- Carries the two batteries of an electric wheelchair, low between its wheels. 10 a year.
- Datum: the plane under the batteries, midway between them; x forward, y left, z up.
- Batteries: each 197 (x) × 165 (y) × 170 high, 13 kg, centres at y ±84. They go in from above.
- Supports: four vertical steel flats, 50 wide, at y ±120. Their facing sides are at x ±103; their lower ends are at z 81.
- A hold-down strap, 30 wide, crosses the batteries at x 56. Its legs' inner faces are at y ±172, each with M5 screws at z 66 and 98.
- Load: 510 N down, door-sill shock included.
- Nothing may hang below z −14. A spill or a mopped floor may leave water inside.

The batteries need a floor, walls against sliding and somewhere to join the supports. One laser-cut blank of 2 mm S235, folded up on four sides, gives all three. Outside it measures 206 × 344 mm, so the end walls touch the supports and the side walls touch the strap's legs. That leaves the batteries 2.5 mm at each end and 3.5 mm at each side to drop in.

The walls are 122 mm high. They overlap the supports by 39 mm, enough for a weld down both edges of each, and reach past the upper strap screw. Each support then takes about 130 N. The upturned walls also stiffen the thin floor.

A 2 mm wall holds too little M5 thread, so the four screw places are 6.4 mm holes for clinch nuts, which take up 2 mm of the gap at each side. The corners are left open: the folds need no corner welding, and water drains out.

The model, in FreeCAD:

```python
"""Battery tray. A folded pan; its corners stay open as drains.

z = 0 is the underside of its floor, 2 mm below the plane under the batteries.
"""

from math import sqrt
import FreeCAD as App
import Part
from FreeCAD import Vector

CLINCH = {4: (5.4, 7.9, 2), 5: (6.4, 8.7, 2)}  # hole, body across, body high
TRAY_X, TRAY_Z, TRAY_L, TRAY_W, TRAY_H, TRAY_T = 224, 132, 206, 344, 122, 2
STRAP_X, STRAP_SCREW_Z = 280, (232, 200)


def pierce(shape, spots, d):
    """Holes right through, square to the XZ plane."""
    holes = [Part.makeCylinder(d / 2, 1000, Vector(x, -500, z), Vector(0, 1, 0)) for x, z in spots]
    return shape.cut(holes)


def channel(width, leg, t, r, length):
    """Bent sheet along y: the outside of the web on z = 0, the legs along +z."""
    a, b = width / 2, width / 2 - t
    c, h = a - r - t, r + t  # centre of the bends
    s = sqrt(0.5)

    def at(x, z):
        return Vector(x, -length / 2, z)

    def line(start, end):
        return Part.LineSegment(at(*start), at(*end)).toShape()

    def arc(start, middle, end):
        return Part.Arc(at(*start), at(*middle), at(*end)).toShape()

    section = Part.Wire([
        line((a, leg), (a, h)),
        arc((a, h), (c + h * s, h - h * s), (c, 0)),
        line((c, 0), (-c, 0)),
        arc((-c, 0), (-c - h * s, h - h * s), (-a, h)),
        line((-a, h), (-a, leg)),
        line((-a, leg), (-b, leg)),
        line((-b, leg), (-b, h)),
        arc((-b, h), (-c - r * s, h - r * s), (-c, t)),
        line((-c, t), (c, t)),
        arc((c, t), (c + r * s, h - r * s), (b, h)),
        line((b, h), (b, leg)),
        line((b, leg), (a, leg)),
    ])
    return Part.Face(section).extrude(Vector(0, length, 0))


corner = 2 * TRAY_T + 1
piece = channel(TRAY_W, TRAY_H, TRAY_T, TRAY_T, TRAY_L - 2 * corner)
piece.rotate(Vector(0, 0, 0), Vector(0, 0, 1), 90)
piece = piece.fuse(channel(TRAY_L, TRAY_H, TRAY_T, TRAY_T, TRAY_W - 2 * corner)).removeSplitter()
piece = pierce(piece, [(STRAP_X - TRAY_X, z - TRAY_Z) for z in STRAP_SCREW_Z], CLINCH[5][0])

result = piece
Part.show(result)
```
